- Goes under the shoulder strap of a back-worn lifting aid.
- Strap: webbing 25 mm wide and 1 mm thick. Lengths run from the bar behind the shoulder from which it hangs.
- 0 to 133 mm: straight, rising. To 239 mm: over the shoulder, through 87° at 70 mm radius. To 283 mm: straight, falling. Then it bends down the chest to a buckle.
- A second strap, which draws the shoulder strap back, is sewn on top from 70 to 100 mm.
- Load: the whole device on one shoulder, about 50 N, while it is put on.
- Sweat and rubbing through a shirt.
- 120 a year, the same piece left and right.

Webbing 25 mm wide cuts into a shoulder over a shift, so the pad is 48 mm wide and stands 11.5 mm past it on both sides. The strap's edges then rest on foam.

It starts at 70 mm, where the second strap joins, and ends just before the strap bends down the chest. That makes it about 206 mm long and covers the whole curve over the shoulder. The chest bend stays bare, so the strap can follow the body there.

The foam is 5 mm thick, cut by laser as a plain rectangle with 14 mm corners, formed to the shoulder and sewn to the strap. Being symmetrical across its width, one cut serves both shoulders.

CAD program (CadQuery, mm):

```python
"""Shoulder pad, bent as worn. X runs across the strap, Y out of the wearer's back and Z up the tube that carries the strap, from the tube's foot.
The bar from which lengths along the strap are counted is at HANGER (y, z)."""

import math
import cadquery as cq

STRUT_ROOT, DIP = (71, 305, 185), 3
STRUT_D = 31.75
STRAP_Z = 37
LOOP_D = 6
HANGER = (-22.5, 246)
KEEPER_BAR, KEEPER_GAP = (8, 3), 2  # wide, thick; off the tube
WEBBING = 1
CHEST_FRONT = -85
SHOULDER_PAD_W = 48
SOFT_PAD_T = 5


def sin(degrees):
    return math.sin(math.radians(degrees))


def cos(degrees):
    return math.cos(math.radians(degrees))


def polar(r, angle):
    return r * cos(angle), r * sin(angle)


KEEPER_FACE = -STRUT_D / 2 - KEEPER_GAP - KEEPER_BAR[1]
STRAP_AT_Z = STRUT_ROOT[2] + (KEEPER_FACE - WEBBING / 2) * cos(DIP) - STRAP_Z * sin(DIP)
CHEST_DEPTH = STRAP_AT_Z - CHEST_FRONT


def round_bar(centre, toward, side):
    """The corner at which webbing that comes from a point turns back round the bar from which it hangs, on the bar's left (1) or right."""
    r, to = (LOOP_D + WEBBING) / 2, cq.Vector(*toward) - cq.Vector(*centre)
    heading = math.degrees(math.atan2(to.y, to.x) - side * math.asin(r / to.Length))
    return cq.Vector(*centre) + cq.Vector(*polar(r, heading + side * 90)) - cq.Vector(*polar(r, heading))


SHOULDER_TOP, SHOULDER_R = (-165, 380), 70
SHOULDER_FRONT = KEEPER_FACE - CHEST_DEPTH - 1.5 * WEBBING
PAD_START, PAD_SHORT, PAD_ROUND = 70, 2, 14  # from the bar; off the front bend; corners

# the webbing's middle line (y, z): up the back, round the shoulder and down to the front bend
top = cq.Vector(*SHOULDER_TOP)
back_leg = top - round_bar(HANGER, SHOULDER_TOP, 1)
front_leg = cq.Vector(SHOULDER_FRONT, 285) - top
back, front = back_leg.normalized(), front_leg.normalized()
top_setback = SHOULDER_R * math.tan(back.getAngle(front) / 2)
front_setback = SHOULDER_R * math.tan(front.getAngle(cq.Vector(0, -1)) / 2)

# straight lengths of the pad on either side of the shoulder's bend
back_run = back_leg.Length - top_setback - PAD_START
front_run = front_leg.Length - top_setback - front_setback - PAD_SHORT

# directions from the pad to the centre of the bend
back_in, front_in = cq.Vector(-back.y, back.x), cq.Vector(-front.y, front.x)
middle_in = (back_in + front_in).normalized()
centre = top + (back_in + front_in) * (SHOULDER_R / (1 + back_in.dot(front_in)))


def side_points(r):
    """One face of the pad, at radius r in the bend: start, bend's start, middle and end, end."""
    a, m, b = (centre - inward * r for inward in (back_in, middle_in, front_in))
    return [(p.x, p.y) for p in (a - back * back_run, a, m, b, b + front * front_run)]


outer = side_points(SHOULDER_R - WEBBING / 2)
inner = side_points(SHOULDER_R - WEBBING / 2 - SOFT_PAD_T)

pad = (
    cq.Workplane("YZ", origin=(-SHOULDER_PAD_W / 2, 0, 0))
    .moveTo(*outer[0])
    .lineTo(*outer[1])
    .threePointArc(outer[2], outer[3])
    .lineTo(*outer[4])
    .lineTo(*inner[4])
    .lineTo(*inner[3])
    .threePointArc(inner[2], inner[1])
    .lineTo(*inner[0])
    .close()
    .extrude(SHOULDER_PAD_W)
    # the four short edges through the pad's thickness
    .edges(cq.selectors.LengthNthSelector(0))
    .fillet(PAD_ROUND)
)

result = pad
```
